Left thigh, body side: a plate from hip to knee that also carries the knee's drive. Datum: hip pitch axis, in the face of the hip drive's output; you lie inboard of it there. Down and outboard are positive.

- Hip output: pilot 24, six M6 screws and three 5 mm dowels (3.5 proud) on a 48 circle. Peak 151 N m.
- Knee drive, 137 down: flange 112 across seats at −7 from inboard; its body, 96 across, passes outboard. Eight M4 screws on a 104 circle.
- Cross web, 72 down: end at 0, three M5 screws 32 apart.
- Spacer post, 242 down: end at 11, M6.
- Knee axle, 300 down: 15 across, end at 9, M6. The knee bearing's inner ring begins at 11.5; the shank turns beside it.
- Cables: 18 mm grommet hole, 50 down and 44 back; M3 clip on the outboard side, 218 down and 13 forward.

100 a year.

The hip wants the plate's face at 0 and the knee wants it near 11, so the plate has a joggle. It is 11 mm thick at the top and 7 at the knee, with a slope between that is cut with a ball mill. I mill it from 7075 plate on both faces. Bending it would leave the dowel holes and the drive's seat out of true.

The hip torque enters through three dowels: 151/(3 × 0.024) = 2.1 kN each. Over the 3.5 mm that stands in the plate this is 120 MPa.

The knee drive's flange sinks into a 4 mm recess. That leaves 7 mm for the M4 threads, and brings the drive closer to the leg's middle.

At the knee a boss 19.5 across stands 0.5 proud. It touches only the bearing's inner ring and keeps the plate off the turning shank. The web, post and axle screws are countersunk on the inboard side, where the other leg passes.

CAD program (CadQuery, mm):

```python
"""Left inner thigh plate. The origin is on the ground below the leg's centre; x points outboard, y back and z up.
The brief's datum, on the hip pitch axis in the face of the drive's output, lies at x = -35, y = 0, z = 650."""

import math
import cadquery as cq

HIP_PITCH_Z = 650
KNEE_Z = 350
LEAD = 0.5  # lead-in chamfer
PITCH = {3: 0.5}
CLEAR = {5: 5.5, 6: 6.6}
SUNK_HEAD = {5: 11.2, 6: 13.44}
KNEE_BEARING_BORE = 15  # NJ202
LARGE = dict(d=96, flange=112, bolt_circle=104, bolt=4, out_circle=48, out_screw=6, dowel=5, pilot=24)
KNEE_DRIVE_Z = 513
INNER_PLATE = (-46, -35)
INNER_PLATE_LOW = (-31, -24)
JOGGLE_Z = (418, 448, 452)
KNEE_FLANGE_X = -42
KNEE_HEAD_X = -23.5
THIGH_RIM = ((0, HIP_PITCH_Z, 45), (-3, 460, 60), (-13, 400, 42), (0, KNEE_Z, 33), (32, 429, -26), (0, KNEE_DRIVE_Z, 63), (3, 575, 60))
THIGH_WEB_Z, THIGH_WEB_SCREW_Y, THIGH_POST_Z = 578, (-32, 0, 32), 408
THIGH_CABLE_AT = (44, 600)
THIGH_GROMMET = 18
THIGH_CLIP = (INNER_PLATE_LOW[1], -13, 432)


def outboard(x, z=0):
    """Workplane (y, z) that faces +x."""
    return cq.Workplane("YZ", origin=(x, 0, z))


def inboard(x, z=0):
    """Workplane (z, y) that faces -x."""
    return cq.Workplane("ZY", origin=(x, 0, z))


def belt(workplane, wheels):
    """Arcs and tangents counter-clockwise round circles (u, v, r); a negative r is a hollow."""
    lines = []
    for (au, av, ra), (bu, bv, rb) in zip(wheels, wheels[1:] + wheels[:1]):
        turn = math.atan2(bv - av, bu - au) - math.acos((ra - rb) / math.hypot(bu - au, bv - av))
        u, v = math.cos(turn), math.sin(turn)
        lines.append(((au + u * ra, av + v * ra), (bu + u * rb, bv + v * rb)))
    path = workplane.moveTo(*lines[0][0]).lineTo(*lines[0][1])
    for start, end in lines[1:]:
        path = path.tangentArcPoint(start, relative=False).lineTo(*end)
    return path.tangentArcPoint(lines[0][0], relative=False).close()


low, mid, high = JOGGLE_Z
joggle = (
    cq.Workplane("XZ")
    .polyline([(INNER_PLATE_LOW[0], 300), (INNER_PLATE_LOW[1], 300), (INNER_PLATE_LOW[1], high), (INNER_PLATE[1], high), (INNER_PLATE[1], 700),
               (INNER_PLATE[0], 700), (INNER_PLATE[0], mid), (INNER_PLATE_LOW[0], low)])
    .close()
    .extrude(100, both=True)
    .edges(cq.selectors.NearestToPointSelector((INNER_PLATE_LOW[0], 0, low)))
    .fillet(10)
)
plate = belt(outboard(INNER_PLATE[0]), THIGH_RIM).extrude(INNER_PLATE_LOW[1] - INNER_PLATE[0]).intersect(joggle)
plate = plate.union(outboard(KNEE_HEAD_X, KNEE_Z).circle(19.5 / 2).extrude(-1))

# What the plate needs where it sits on the hip drive's output: pilot, screw holes, and holes for the dowels that carry the torque
plate = (
    plate.copyWorkplane(inboard(INNER_PLATE[0], HIP_PITCH_Z))
    .polarArray(LARGE["out_circle"] / 2, 30, 360, 6)
    .hole(CLEAR[LARGE["out_screw"]])
    .copyWorkplane(outboard(INNER_PLATE[1], HIP_PITCH_Z))
    .pushPoints([(0, 0)])
    .cskHole(LARGE["pilot"], LARGE["pilot"] + 2 * LEAD, 90)
    .copyWorkplane(inboard(INNER_PLATE[0], HIP_PITCH_Z))
    .polarArray(LARGE["out_circle"] / 2, 0, 360, 3)
    .hole(LARGE["dowel"] + 0.02)
)

# Seat, bore and threads for the knee drive
plate = (
    plate.copyWorkplane(inboard(INNER_PLATE[0], KNEE_DRIVE_Z))
    .pushPoints([(0, 0)])
    .hole(LARGE["flange"] + 1, KNEE_FLANGE_X - INNER_PLATE[0])
    .copyWorkplane(inboard(KNEE_FLANGE_X, KNEE_DRIVE_Z))
    .pushPoints([(0, 0)])
    .cskHole(LARGE["d"], LARGE["d"] + 2 * LEAD, 90)
    .copyWorkplane(inboard(KNEE_FLANGE_X, KNEE_DRIVE_Z))
    .polarArray(LARGE["bolt_circle"] / 2, 0, 360, 8)
    .hole(LARGE["bolt"])
)

# Cable grommet
plate = (
    plate.copyWorkplane(inboard(INNER_PLATE[0]))
    .pushPoints([(THIGH_CABLE_AT[1], THIGH_CABLE_AT[0])])
    .cskHole(THIGH_GROMMET, THIGH_GROMMET + 2 * LEAD, 90)
)

# The clip's thread, drawn at its major diameter; it runs on as its core hole
core, floor = 3 - PITCH[3], 5 + 3 * PITCH[3]
clip_thread = (
    cq.Workplane("XY", origin=THIGH_CLIP)
    .polyline([(0, 0), (0, 3 / 2), (-5, 3 / 2), (-5, core / 2), (-floor, core / 2), (-floor - 0.18 * core, 0)])
    .close()
    .revolve(360, (0, 0), (1, 0))
)
plate = plate.cut(clip_thread)

# Countersunk screws of the web, the post and the knee
plate = (
    plate.copyWorkplane(inboard(INNER_PLATE[0]))
    .pushPoints([(THIGH_WEB_Z, y) for y in THIGH_WEB_SCREW_Y])
    .cskHole(CLEAR[5], SUNK_HEAD[5], 90)
    .copyWorkplane(inboard(INNER_PLATE_LOW[0]))
    .pushPoints([(THIGH_POST_Z, 0), (KNEE_Z, 0)])
    .cskHole(CLEAR[6], SUNK_HEAD[6], 90)
)
plate = (
    plate.copyWorkplane(outboard(KNEE_HEAD_X, KNEE_Z))
    .pushPoints([(0, 0)])
    .hole(KNEE_BEARING_BORE + 0.03, 2.5)
)

result = plate
```
